We need the outlet grille for the top hatch of a survey drone, 1,000 a year. It lets cooling air out, keeps straw out, and is also what the user grips to lift the hatch, with about 13 N straight up.

Datum is the centre of the recess floor in the foam hatch. The recess is 40.4 x 19.4 mm at its floor, long side across the aircraft, and opens upward. Below it is a duct of 33 x 13 mm, so there is a ledge all round. The hatch's outer skin lies about 6 mm above the floor. Fingers must get hold above that skin. Please leave at least 180 mm² open to the air. It sits in full sun all season.

Sunlight points to ASA, and one injection moulding can combine grille and handle. The plate is 40 x 19 x 1.5 mm and is glued to the ledge round the duct, since the user's pull would otherwise lift it out. Eight slots of 2.2 x 11.2 mm give about 194 mm².

The pull's top is 12.5 mm above the recess floor, so it stands more than 6 mm clear of the skin. It has a 6 mm wide head on a thinner stem, for fingertips to hook under. Such an undercut would normally need a slide in the tool. Here the two middle slots run on upward to the underside of the head, so cores from below form the stem and a plain two-part tool releases it.

Draft on those cores thins the stem from 2.4 mm under the head to about 1.8 mm at the plate. The bar below it carries 13 N at both ends: 13 / (2 x 1.7 x 1.5) = 2.5 MPa in shear, which is low for ASA. The glue passes the same 13 N to the foam over 40 x 19 - 33 x 13 = 331 mm² of ledge: 13 / 331 = 0.04 MPa on average, and bead foam bears several times that.

The part in FreeCAD (millimetres):

```python
"""Vent grille."""

import math
import FreeCAD as App
import Part
from FreeCAD import Vector

DRAFT = 2
GRILLE = (40, 19)
GRILLE_T = 1.5
GRILLE_SLOT, GRILLE_PITCH = (2.2, 11.2), 4.3
PULL, PULL_STEM, PULL_HEAD = (6, 10, 11), 2.4, 2  # the hatch is lifted by a headed tab on the grille


def oblong(x, y, width, length, corner=1, z=0):
    dx, dy = width / 2 - corner, length / 2 - corner
    arcs = []
    for i, (sx, sy) in enumerate([(1, 1), (-1, 1), (-1, -1), (1, -1)]):
        circle = Part.Circle(Vector(x + sx * dx, y + sy * dy, z), Vector(0, 0, 1), corner)
        arcs.append(Part.Arc(circle, i * math.pi / 2, (i + 1) * math.pi / 2))
    edges = []
    for i, arc in enumerate(arcs):
        edges.append(arc.toShape())
        edges.append(Part.LineSegment(arc.EndPoint, arcs[(i + 1) % 4].StartPoint).toShape())
    return Part.Wire(edges)


def pocket(x, y, width, length, corner, floor, mouth, draft=DRAFT):
    """A prism of that outline at the floor, which widens toward the mouth."""
    grow = abs(mouth - floor) * math.tan(math.radians(draft))
    outline = oblong(x, y, width, length, corner, floor)
    grown = oblong(x, y, width + 2 * grow, length + 2 * grow, corner + grow, mouth)
    return Part.makeLoft([outline, grown], True, True)


def grille_blank():
    plate = block((*GRILLE, GRILLE_T), 1.5)
    pull = pocket(0, 0, *PULL[:2], 1, GRILLE_T + PULL[2], GRILLE_T / 2)
    return plate.fuse(pull).removeSplitter()


def grille_slots():
    """The two middle slots run on up to the pull's head, and leave its stem between them."""
    middle = (PULL_STEM + GRILLE_SLOT[0]) / 2
    slots = []
    for s in (1, -1):
        for k in range(4):
            floor = GRILLE_T + (1 if k else PULL[2] - PULL_HEAD)
            slot = pocket(s * (middle + k * GRILLE_PITCH), 0, *GRILLE_SLOT, 0.7, floor, -0.5)
            top = [e for e in slot.Edges if e.CenterOfMass.z > floor - 0.01]
            slots.append(slot.makeFillet(0.5, top))
    return slots


def block(size, corner=0.8):
    return Part.Face(oblong(0, 0, *size[:2], corner)).extrude(Vector(0, 0, size[2]))


result = grille_blank().cut(grille_slots()).removeSplitter()
Part.show(result)
```
